Both lower links of a rover's tool hitch pivot on a single cross bar. From its middle to each side it passes through 10 mm ears centred at 50, 118.5 and 165.5 mm. A link's ball, 35 mm wide with a 22.4 mm bore, sits between the outer two ears, and a swivel with the same bore sits 22 mm from the middle. A lifted tool loads each ball with 1.9 kN, and a swivel can pull the bar back with 2 kN. An M16 nut and washer close each end, but tightening them must not squeeze the ears onto the balls. The bar has to come out sideways for service, after seasons of mud and rain. One per rover, 40 a year.

The ball's 22.4 mm bore sets the diameter. Bright C45 bar of 22 mm slides in with 0.4 mm of play and needs no machining over its length. Strength isn't in question: a swivel's 2 kN, 28 mm from one of two ears that stand 100 mm apart, gives 40 N m, or about 39 MPa.

The nuts are the real problem, because on a plain threaded bar they would clamp the ears inward. I turn each end down to 16 mm for the thread and leave a shoulder 170.8 mm from the middle. The outer ears end at 170.5 mm, so the washers seat on the bar with 0.3 mm to spare, and the nuts can be drawn tight.

Each threaded end is 26 mm long, for washer and lock nut, which makes the bar 393.6 mm overall. It is zinc-plated against rust, so that it can still be drawn out.

The part in build123d (millimetres):

```python
"""Link bar."""

from build123d import *

LINK_X = 142
BALL_W = 35
LINK_BAR = 22
LINK_EAR_T = 10
SWIVEL_W = 44


def chamfered(corners):
    """The corners (r, z) of a half section; a third number breaks that corner."""
    points = []
    for before, corner, after in zip([corners[-1], *corners], corners, [*corners[1:], corners[0]]):
        here = Vector(corner[:2])
        ends = [here + (Vector(p[:2]) - here).normalized() * corner[2] for p in (before, after)] if len(corner) > 2 else [here]
        points += [(round(p.X, 4), round(p.Y, 4)) for p in ends]
    return points


def half_section(corners):
    """A sketch in the XZ plane, to be revolved about z."""
    with BuildSketch(Plane.XZ) as section:
        with BuildLine():
            Polyline(chamfered(corners), close=True)
        make_face()
    return section.sketch


LINK_EARS = (SWIVEL_W + LINK_EAR_T / 2 + 1, LINK_X - (BALL_W + LINK_EAR_T) / 2 - 1, LINK_X + (BALL_W + LINK_EAR_T) / 2 + 1)
LINK_OUTER = LINK_EARS[-1] + LINK_EAR_T / 2 + 0.3  # the washers seat on the bar, so that the nuts can't draw the ears together
LINK_BAR_SECTION = [(0, -LINK_OUTER - 26)] + [(r, side * z, *edge) for side in (-1, 1) for r, z, *edge in
                    [(8, LINK_OUTER + 26, 1.5), (8, LINK_OUTER), (LINK_BAR / 2, LINK_OUTER, 1)][::-side]] + [(0, LINK_OUTER + 26)]

with BuildPart() as bar:
    revolve(half_section(LINK_BAR_SECTION), Axis.Z)

result = bar.part
```
